- One sheet of the rotating core in a two-pole, 24 V DC motor at 3,000 r/min. The stack is 40 mm long.
- Shaft: 10 mm knurled seat, 0.04 mm oversize. Each sheet is pressed on alone, turned slightly from the last, so that the stack skews by 30°.
- Poles: bore 38.8 mm at mid-pole; running gap 0.4 mm. Each pole covers about 118° and passes 0.82 mWb.
- Winding: 480 conductors of 0.6 mm wire. Its 24 coils lie with four coil sides to a slot and meet a 24-bar commutator.
- Each slot also takes a 0.2 mm liner and a 0.5 mm closing strip, each with 0.06 mm play.
- Armature temperature 112 °C.
- Yearly need: sheets for 6,000 stacks.

Flux in the rotor alternates at 50 Hz, so the core is built of thin insulated sheets: M400-50A, 0.5 mm, coated at the mill. Eighty make the stack, and at 480,000 a year a progressive die is justified.

Twenty-four coils have 48 sides, and four to a slot mean 12 slots. The teeth are parallel, 3.4 mm wide, so flux density stays even along them. About 3.9 teeth face a pole: 0.82 mWb / (3.9 × 3.4 × 40 mm) = 1.55 T. Between the slots' roots and the bore, 5.6 mm remains for the flux to cross.

Inside liner and closing strip a slot has about 21.5 mm². Its 40 wires take 11.3 mm² of copper, a fill of 52 %. The 1.8 mm mouth lets wire in and leaves tooth tips for the strip to bear on. Slot roots are rounded to 1.4 mm so the liner can follow them.

The 10 mm bore is plain. A key notch would fix the angle and prevent the skew.

The model, in CadQuery:

```python
"""Armature lamination."""

from math import asin, cos, radians, sin

import cadquery as cq

SHEET_T = 0.5
ARMATURE_D = 38
SLOTS, TOOTH_W, SLOT_ROOT_R, SLOT_TOP_R, SLOT_MOUTH = 12, 3.4, 1.4, 17.8, 1.8
SLOT_HALF = 180 / SLOTS
SLOT_PLAY = 0.06
WEDGE_T = 0.5
WEDGE_R = SLOT_TOP_R - SLOT_PLAY - WEDGE_T
CORE_BORE = 10


def slot_vee(top):
    """The round-bottomed vee between two parallel teeth, along +X out to the radius top."""
    apex = TOOTH_W / 2 / sin(radians(SLOT_HALF))
    half_angle = radians(SLOT_HALF) - asin(TOOTH_W / 2 / top)
    x, y = top * cos(half_angle), top * sin(half_angle)
    return (
        cq.Workplane("XY")
        .moveTo(apex, 0)
        .lineTo(x, -y)
        .threePointArc((top, 0), (x, y))
        .close()
        .extrude(SHEET_T)
        .edges("|Z")
        .edges("<X")
        .fillet(SLOT_ROOT_R)
    )


def armature_slot():
    mouth = (
        cq.Workplane("XY")
        .center(SLOT_TOP_R, 0)
        .rect(2 * (ARMATURE_D / 2 + SHEET_T - SLOT_TOP_R), SLOT_MOUTH)
        .extrude(SHEET_T)
    )
    return (
        slot_vee(SLOT_TOP_R)
        .union(mouth)
        .edges("|Z")
        .filter(lambda edge: edge.Center().x > WEDGE_R)
        .fillet(SHEET_T / 2)
    )


def slotted_disc(diameter, bore):
    slot = armature_slot()
    disc = cq.Workplane("XY").circle(diameter / 2).circle(bore / 2).extrude(SHEET_T)
    for i in range(SLOTS):
        disc = disc.cut(slot.rotate((0, 0, 0), (0, 0, 1), i * 360 / SLOTS))
    return disc


result = slotted_disc(ARMATURE_D, CORE_BORE)
```
